If a robot's base or shoulder joint runs past its range at full speed, a cast striker must be brought to rest within 25 mm. The energy is up to 620 J, and the force should stay even, so that neither the castings nor the reducer take a sharp peak. The element stands on a flat lug with one M4 thread, which can be reached only from the struck end. The lug may lie up to 40 mm from where the striker's flat face arrives, and the floor beside the element is 11 mm from its axis. At the shoulder a cast wall also stands on the opposite side, 10 mm from the axis. It works once and is then renewed, so it must be cheap. It stands outside the robot's seals, in spray. Each robot has four, 1,200 a year.

A spring would throw the arm back, and rubber of this size cannot absorb 620 J. A soft steel tube that folds up on itself takes the energy at a nearly even force and keeps it.

The sleeve is Ø16 outside and Ø12.5 inside, a wall of 1.75 mm, and 34.5 mm long. I estimate that it folds at 32 kN over 21 mm, which is about 670 J. That force is calculated and must be confirmed by a crush test. At just over two diameters long it should fold rather than tip over. The 11 mm beside its axis leaves 3 mm for the folds to spread, but the wall at the shoulder leaves only 2 mm. I estimate that the folds spread by about 3 mm, so they are likely to rub on that wall. The crush test must therefore be made between two plates, 10 mm and 11 mm from the axis, and show that the force stays even there too.

A 2 mm floor at the foot takes the M4 screw. Its head ends 6 mm up inside the bore, well below the 13.5 mm that remain after the stroke.

It is turned from normalised S235 bar, which is soft enough to fold without cracking, and zinc plated against the spray.

CAD program (OpenSCAD, mm):

```openscad
// Stop sleeve.

$fn = 96;

SLEEVE_D = 16;
SLEEVE_BORE = 12.5;
SLEEVE_LENGTH = 34.5;
SLEEVE_FOOT = 2;
SLEEVE_SCREW_CLEARANCE = 4.5;  // M4
eps = 0.01;

module stop_sleeve() {
    difference() {
        cylinder(d = SLEEVE_D, h = SLEEVE_LENGTH);
        translate([0, 0, SLEEVE_FOOT])
            cylinder(d = SLEEVE_BORE, h = SLEEVE_LENGTH - SLEEVE_FOOT + eps);
        translate([0, 0, -eps])
            cylinder(d = SLEEVE_SCREW_CLEARANCE, h = SLEEVE_FOOT + 2 * eps);
    }
}

stop_sleeve();
```
